- Lowest slide of a hand-set three-axis stage; moves along x from -2.5 to +11 mm.
- Datum: stage centre; z from the deck.
- Below: two outer rails, 5.5 × 6 × 43, centred at x 5, y ±15.5 to ±21, z 10.5 to 16.5, M3 threads at y ±18.5, pitch 15. One is pushed inward for preload. The base's own rails fill y ±9 to ±14.5; its rib ends at z 12.
- Above: two rails along y, x ±11 to ±16.5, seat z 36.5, M2 screws at x ±13.5, pitch 15.
- Fixed anvil, 6 × 8, at x 13.5, z 12 to 22; it also limits travel. A 5 mm spindle at z 19 meets its outer side, a 6 × 35 spring its inner side.
- The upper slide's anvil (5 mm shank) stands at y 6, z 42.
- The upper slide's leg starts at x -29.
- Outer end, x 27: the micrometer's bracket, on two M3 screws at y ±12.5, z 32. The micrometer's 9.5 mm stem reaches in to x 25.
- Lock: an M3 screw enters the side at y -24.5, at x 3, z 13.5, and clamps a spring leaf that is fixed to the base.
- During assembly a 2.5 mm keeper pin holds each spring back. This slide's pin stands in the roof of the anvil's slot at x 7; the upper slide's is drawn out downward through this part at x 0, y -6.
- 68 N along the spindle. 240 a year.

Both sets of rails must lie true to each other, so one block carries both. It is milled from 6061: the bought rails take the rolling load, and low weight helps a hand-set stage.

Underneath, a channel takes the outer rails. Between the base's rails a keel 17 mm wide hangs down to z 12.5, clearing them and the rib by 0.5 mm. The keel gives the spindle and spring a 6.5 mm bore with metal all round. A slot 19.5 mm long crosses it. Less the 6 mm anvil, that leaves exactly 13.5 mm of travel, so the slot's ends are the stops.

The cheeks are about 3.5 mm thick, and one has four M2.5 threads for the preload screws. The outer rails' screw holes are 3.6 mm, so the rail can follow before it is tightened.

On top, a rib 22 mm wide rises between the upper rails to z 42 and holds the next anvil's shank. The inner end stops at x -28.5, 0.5 mm from the leg.

The model, in FreeCAD:

```python
"""X carriage."""

import FreeCAD as App
import Part
from FreeCAD import Vector

PITCH = {2: 0.4, 3: 0.5}
STAGE_W = 49
STAGE_EDGE = 0.8
GAP = 0.5
X_STROKE = (-2.5, 11)  # this slide's travel
FLANK = STAGE_W / 2
CHEEK = FLANK - 0.05  # half the width of the upper slide, whose micrometer stands on that side
BASE_T = 10
X_IN, X_OUT = -28.5, 27
RAIL_H = 6
RAIL_W = 6  # from the rollers' line to the rail's back; the rail itself is 5.5 wide
RAIL_HOLE = 3.5
RAIL_HOLES = (-15, 0, 15)
X_RAIL_X, X_SEAT_Z, X_TRACK = 5, BASE_T + GAP, 15  # track: middle of the slide to the rollers
Y_SEAT_Z, Y_TRACK = 36.5, 17
X_PRELOAD = (-17, -8.5, 4.5, 13)
RAIL_SCREW_GRIP = 6
OUTER_SCREW_HOLE, OUTER_SCREW_SEAT = 3.6, 6.2  # ISO 273 coarse: the screws move with the outer rail while it is preloaded
X_MIC_Z = 19
Y_MIC_Z = 49
STEM_D = 9.5
STEM_L = 9.5
MIC_TIP = 18
MIC_NUT_T = 2.5
ANVIL_D = 8
ANVIL_T = 6
ANVIL_H = 10
ANVIL_REACH = 7
ANVIL_SHANK = 5
SPRING_D = 6
X_SPRING_L = 35
KEEPER_HOLE = 2.6
KEEPER_IN = 5
KEEPER_AT = -27.5
KEEPER_WAY = 4
Y_KEEPER_WAY = (0, -6)
SPRING_BORE, STEM_CLEAR = SPRING_D + 0.5, STEM_D + 0.5
BRACKET_T = 5
BRACKET_SCREW = (12.5, 13)
X_LOCK = (3, 13.5)
X, Y, Z = Vector(1, 0, 0), Vector(0, 1, 0), Vector(0, 0, 1)
SIDES = (-1, 1)

X_SLIDE, Y_SLIDE = Vector(X_RAIL_X, 0, X_SEAT_Z), Vector(0, 0, Y_SEAT_Z)
INNER_SCREWS = [Y_SLIDE + Vector(side * (Y_TRACK - RAIL_HOLE), y, 0) for side in SIDES for y in RAIL_HOLES]
OUTER_SCREWS = [X_SLIDE + Vector(x, side * (X_TRACK + RAIL_HOLE), RAIL_H) for side in SIDES for x in RAIL_HOLES]
X_PUSH = [X_SLIDE + Vector(x, X_TRACK + RAIL_W, RAIL_H / 2) for x in X_PRELOAD]
BRACKET_SCREWS = [Vector(X_OUT, side * BRACKET_SCREW[0], X_MIC_Z + BRACKET_SCREW[1]) for side in SIDES]
X_MIC = Vector(X_OUT + BRACKET_T + MIC_NUT_T, 0, X_MIC_Z)
Y_MIC = Vector(0, CHEEK + MIC_NUT_T, Y_MIC_Z)
X_ANVIL = X_MIC + Vector(-MIC_TIP - ANVIL_T / 2, 0, -ANVIL_REACH)
Y_ANVIL = Y_MIC + Vector(0, -MIC_TIP - ANVIL_T / 2, -ANVIL_REACH)
ANVIL_BACK = -MIC_TIP - ANVIL_T
X_LOCK_PLATE = Vector(X_LOCK[0], -FLANK, X_LOCK[1])


def drill(points, normal, d, depth):
    """Holes that run from each point against the normal."""
    return [Part.makeCylinder(d / 2, depth, point, -normal) for point in points]


def tap(points, normal, d, depth):
    """Blind threads, drilled three pitches deeper."""
    pitch = PITCH[d]
    return drill(points, normal, d, depth) + drill(points, normal, d - pitch, depth + 3 * pitch)


def mirrored(half):
    """A whole section from its half at positive u."""
    return half + [(-u, v) for u, v in half[::-1]]


def prism(points, direction):
    return Part.Face(Part.makePolygon(points + points[:1])).extrude(direction)


def inner_way(slide, track, rib, start, end):
    """The seats of the two inner rails and the rib between them."""
    section = mirrored([(track, -GAP), (track, 0), (track - RAIL_W, 0), (track - RAIL_W, rib)])
    return prism([slide + Vector(u, start, v) for u, v in section], Y * (end - start))


def outer_way(slide, track, rib, screws, preload, wall):
    """The channel that carries the two outer rails, with their screw holes and preload threads."""
    inside = track - RAIL_W - GAP
    section = mirrored([(track + RAIL_W, 0), (track + RAIL_W, RAIL_H), (track, RAIL_H), (track, RAIL_H + GAP),
                        (inside, RAIL_H + GAP), (inside, rib + GAP)])
    channel = prism([slide + Vector(-35, u, v) for u, v in section], X * 70)
    # play behind the rail that the set screws push
    play = Part.makeBox(70, 0.2, RAIL_H, slide + Vector(-35, track + RAIL_W - 0.1, 0))
    screws = [point + Z * 30 for point in screws]
    return ([channel, play]
            + drill(screws, Z, OUTER_SCREW_SEAT, 30 - RAIL_SCREW_GRIP)
            + drill(screws, Z, OUTER_SCREW_HOLE, 30)
            + drill([point + Y * wall for point in preload], Y, 2.5, wall))  # M2.5


def anvil_slot(anvil, stroke):
    low, high = stroke
    length, width = ANVIL_T + high - low, ANVIL_D + 1.5
    corner = anvil + Vector(-(low + high) / 2 - length / 2, -width / 2, 0)
    slot = Part.makeBox(length, width, ANVIL_H + 1, corner)
    return slot.makeFillet(2.1, [e for e in slot.Edges if e.BoundBox.ZLength > 1])


def spindle_room(mic, anvil, keeper, stroke, spring):
    """The bore for spindle and spring, the slot whose ends stop the anvil, and the hole for the keeper pin."""
    return (drill([mic], X, SPRING_BORE, spring - ANVIL_BACK)
            + [anvil_slot(anvil, stroke)]
            + drill([mic + Vector(keeper, 0, ANVIL_H + 1 - ANVIL_REACH)], -Z, KEEPER_HOLE, KEEPER_IN))


X_RIB = X_MIC_Z - ANVIL_REACH - X_SEAT_Z
Y_RIB = Y_MIC_Z - ANVIL_REACH - Y_SEAT_Z

carriage = Part.makeBox(X_OUT - X_IN, STAGE_W, Y_SEAT_Z - GAP - X_SEAT_Z, Vector(X_IN, -FLANK, X_SEAT_Z))
carriage = carriage.makeChamfer(STAGE_EDGE, [e for e in carriage.Edges
                                             if e.BoundBox.ZLength > 1 and abs(e.CenterOfMass.x - X_OUT) < 0.01])
carriage = carriage.fuse(inner_way(Y_SLIDE, Y_TRACK, Y_RIB, -FLANK, FLANK)).removeSplitter()

cuts = outer_way(X_SLIDE, X_TRACK, X_RIB, OUTER_SCREWS, X_PUSH, FLANK - X_TRACK - RAIL_W)
cuts += tap(INNER_SCREWS, Z, 2, 5)
cuts += drill([Y_ANVIL], Z, ANVIL_SHANK, 10)  # reamed
cuts += spindle_room(X_MIC, X_ANVIL, KEEPER_AT, X_STROKE, X_SPRING_L)
cuts += drill([Vector(*Y_KEEPER_WAY, Y_SEAT_Z + Y_RIB)], Z, KEEPER_WAY, Y_SEAT_Z + Y_RIB)
cuts += drill([X_MIC], X, STEM_CLEAR, STEM_L + 1)
cuts += tap(BRACKET_SCREWS, X, 3, 7)
cuts += drill([X_LOCK_PLATE], -Y, 3, FLANK - X_TRACK - RAIL_W)  # M3
for tool in cuts:
    carriage = carriage.cut(tool)

result = carriage.removeSplitter()
Part.show(result)
```
